In this servo the second reduction gear sits right above the motor, over a fixed plastic dome that houses the motor's pinion. Heights in mm from the wheel's lower face.
1. Driven by: 13 teeth, module 0.4, 20°, shift +0.3, centre distance 14.4, teeth from -0.5 to 2.7. Ratio about 4.5.
2. Dome: 11.2 across, up to 2.7. On it stands a boss 6.2 across up to 6.0, on which the gear rests, with a 3 mm pin.
3. It drives a hardened steel pinion on its own axis, whose tooth ends are ground to 6.04 across from 6.0 to 8.7.
4. Beside it, on the driving pinion's axis, a pinion 10.92 across turns from 2.7 upward. Above, a wheel passes at 9.2.
5. Up to 0.43 N m at about 620 rpm, greased.
6. 20,000 a year.

The teeth are needed low down and the pinion high up, with the dome between, so the wheel is a hat: a toothed brim, a tube over the dome, and a web on top that holds the pinion.

Fifty-nine teeth give the ratio. At 0.43 N m each takes 0.43 / 0.0118 = 36.4 N, and 2.2 mm of width brings that to 138 MPa, within reach of brass.

The tube is 12 mm inside, 0.4 mm clear of the dome all round. At 15 mm outside its wall is 1.5 mm, and 14.4 - 7.5 - 5.46 = 1.4 mm stays free beside the neighbouring pinion.

The web is 2.7 mm thick, the full length of the pinion's ground end. Its reamed 6.0 mm hole lets the hard teeth bite 0.02 mm a side.

The hat is turned from brass bar, bored from its open side and hobbed on its own hole.

CAD program (build123d, mm):

```python
"""Second wheel. Hat-shaped, to cover the dome; the pinion's hard teeth bite into its reamed hole like a knurl."""

import math
from typing import NamedTuple
from build123d import *

LEAD_IN = 0.3


class Teeth(NamedTuple):
    module: float
    count: int
    shift: float
    backlash: float

    @property
    def pitch_d(self):
        return self.module * self.count

    @property
    def tip_d(self):
        return self.module * (self.count + 2 + 2 * self.shift)

    @property
    def root_d(self):
        return self.module * (self.count - 2.5 + 2 * self.shift)


PRESSURE_ANGLE = 20
WHEEL_2 = Teeth(0.4, 59, -0.3, 0.07)
WHEEL_1_W = 1.6
WHEEL_2_W = 2.2
OUTPUT_W = 6
HUB_2_D = 6
HUB_EDGE = 0.15
GEAR_1_Z = 34.8
GEAR_GAP = 0.5
HAT_D, HAT_BORE, HAT_WEB = 15, 12, 2.7
GEAR_2_Z = GEAR_1_Z + WHEEL_1_W + GEAR_GAP
GEAR_3_Z = GEAR_2_Z + WHEEL_2_W + GEAR_GAP
HAT_Z = GEAR_3_Z + OUTPUT_W
LOW = (Align.CENTER, Align.CENTER, Align.MIN)


def turned(outline, at=(0, 0)):
    """A body of revolution about an upright axis, from its (radius, z) outline."""
    with BuildPart(mode=Mode.PRIVATE) as body:
        with BuildSketch(Plane.XZ.offset(-at[1])):
            with BuildLine():
                Polyline([(at[0] + r, z) for r, z in outline], close=True)
            make_face()
        revolve(axis=Axis((*at, 0), (0, 0, 1)))
    return body.part


def edged(outline):
    """Breaks those corners of a (radius, z) outline that carry a chamfer as a third figure."""
    points = []
    for k, (r, z, *size) in enumerate(outline):
        if not size:
            points.append((r, z))
            continue
        for nr, nz, *_ in (outline[k - 1], outline[(k + 1) % len(outline)]):
            share = size[0] / math.hypot(nr - r, nz - z)
            points.append((r + (nr - r) * share, z + (nz - z) * share))
    return points


def polar(r, angle):
    return r * math.cos(angle), r * math.sin(angle)


def half_tooth(teeth, r):
    """Half the angle that an involute tooth covers at radius r."""
    alpha = math.radians(PRESSURE_ANGLE)
    thickness = teeth.module * (math.pi / 2 + 2 * teeth.shift * math.tan(alpha)) - teeth.backlash
    beta = math.acos(min(1, teeth.pitch_d / 2 * math.cos(alpha) / r))
    return thickness / teeth.pitch_d + (math.tan(alpha) - alpha) - (math.tan(beta) - beta)


def tooth_gaps(teeth, tip_d=None, gap_on_x=False):
    """The gaps that the hob cuts; a tooth stands on +X unless a gap is to."""
    root, tip, half_pitch = teeth.root_d / 2, (tip_d or teeth.tip_d) / 2, math.pi / teeth.count
    start = max(root, teeth.pitch_d / 2 * math.cos(math.radians(PRESSURE_ANGLE)))
    flank = [polar(r, half_tooth(teeth, r) - half_pitch) for r in (start, (start + tip) / 2, tip + teeth.module / 20)]
    foot = polar(root, half_tooth(teeth, start) - half_pitch)
    with BuildSketch(mode=Mode.PRIVATE) as gap:
        with BuildLine():
            if start > root:
                Line(foot, flank[0])
            ThreePointArc(*flank)
            Line(flank[2], (tip + teeth.module, 0))
            mirror(about=Plane.XZ)
            Line(foot, (foot[0], -foot[1]))
        make_face()
    with BuildSketch(mode=Mode.PRIVATE) as gaps:
        with PolarLocations(0, teeth.count, 0 if gap_on_x else math.degrees(half_pitch)):
            add(gap.sketch)
    return gaps.sketch


def toothed_disc(teeth, width):
    with BuildPart(mode=Mode.PRIVATE) as disc:
        Cylinder(teeth.tip_d / 2, width, align=LOW)
        with BuildSketch():
            add(tooth_gaps(teeth))
        extrude(amount=width, mode=Mode.SUBTRACT)
    return disc.part


hat, recess, hole, top = HAT_D / 2, HAT_BORE / 2, HUB_2_D / 2, HAT_Z - GEAR_2_Z
with BuildPart() as gear:
    add(toothed_disc(WHEEL_2, WHEEL_2_W))
    add(turned(edged([(0, WHEEL_2_W), (hat + LEAD_IN, WHEEL_2_W), (hat, WHEEL_2_W + LEAD_IN), (hat, top, LEAD_IN), (0, top)])))
    add(turned(edged([(0, 0), (recess + LEAD_IN, 0), (recess, LEAD_IN), (recess, top - HAT_WEB, LEAD_IN / 2), (hole, top - HAT_WEB),
                      (hole, top - HUB_EDGE), (hole + HUB_EDGE, top), (0, top)])), mode=Mode.SUBTRACT)

result = gear.part
```
